I need the link that hangs a swinging wire gate in a pigeon trap's entrance. Two links carry each gate.

Datum is the axis of the wall wire, 2.2 mm thick and level. The gate's top bar is 3 mm thick and runs parallel, 5 mm below. The wall wire is already welded in and the bar is bent down at both ends, so nothing can be threaded on. The link must turn freely on the wall wire, from hanging plumb to 172 degrees inward, and must not turn or slide on the gate.

An upright 2.2 mm wide crosses the wall wire between the two links. They should use it to keep the gate within 1 mm of its place sideways. Each link must end within 16 mm of the upright's axis, where the gate's bar begins to bend. The gate weighs 19 g, but a bird can push it outward with 10 N. Outdoors, no oil. Quantity: 96,000 a year.

A strip curled round both wires can be closed from the side, which settles the form. It is 0.6 mm galvanised DX51D, made open in a progressive die and shut with pliers at assembly.

The two curls differ. The one on the gate closes to a 3 mm bore and grips. The one on the wall wire closes to 2.6 mm, so it keeps 0.4 mm of play and turns without oil. A stop in the pliers sets that play. Both wrap 270 degrees, which leaves mouths of about 1.5 and 1.3 mm, narrower than the wires they hold. A flat back joins the curls and holds them 5 mm apart.

The width is 14 mm. With 0.5 mm left to the upright, the link runs from 1.6 to 15.6 mm from the upright's axis, inside the 16 mm allowed. That long grip, on both sides of the upright, also keeps the gate swinging square.

CAD program (OpenSCAD, mm):

```openscad
/*
Bob clip. Closed tight on the bob, which is the gate, and loose on the wire over the entrance.

Drawn lying on its back: the wall wire's axis is at y = -2.5, z = 1.9, and +y points down to the gate's bar.
*/

$fn = 96;
eps = 0.01;

WIRE = 2.2;
STRIP = 0.6;
CURL = 270;
BOB_CLIP_W = 14;
BOB_CLIP_SPAN = 5;
PIVOT_PLAY = 0.4;  // of a curl that turns on a mesh wire, kept by a stop in the pliers
BOB_WIRE = 3;
PIVOT_R = (WIRE + PIVOT_PLAY) / 2;

curl = CURL;

// The length of a clip's flat back.
function clip_back(r1, r2, span) = sqrt(pow(span, 2) - pow(r2 - r1, 2));

// The profile of one curl, from its start on the back. Its root reaches eps into the back.
module clip_curl(side, r, back, curl) {
    // The point of the curl at an angle from its start on the back.
    function on_curl(radius, angle) =
        [side * (back / 2 + radius * sin(angle)), STRIP + r - radius * cos(angle)];

    steps = ceil($fn * curl / 360);
    inner = [for (i = [0 : steps]) on_curl(r, curl * i / steps)];
    outer = [for (i = [steps : -1 : 0]) on_curl(r + STRIP, curl * i / steps)];

    leg = (CURL - curl) * PI / 180 * (r + STRIP / 2);
    d = [side * cos(curl) * leg, sin(curl) * leg];

    polygon(concat(
        [[side * (back / 2 - eps), STRIP]],
        inner,
        curl < CURL ? [inner[steps] + d, outer[0] + d] : [],
        outer,
        [[side * (back / 2 - eps), 0]]
    ));
}

// The back lies on z = 0 and the wires run along x. With a smaller curl the rest stands straight: the open clip.
module make_clip(r1, r2, span, width, curl) {
    back = clip_back(r1, r2, span);

    rotate([90, 0, 90])
        linear_extrude(height = width, center = true)
            union() {
                translate([-back / 2, 0])
                    square([back, STRIP]);
                clip_curl(-1, r1, back, curl);
                clip_curl(1, r2, back, curl);
            }
}

make_clip(PIVOT_R, BOB_WIRE / 2, BOB_CLIP_SPAN, BOB_CLIP_W, curl);
```
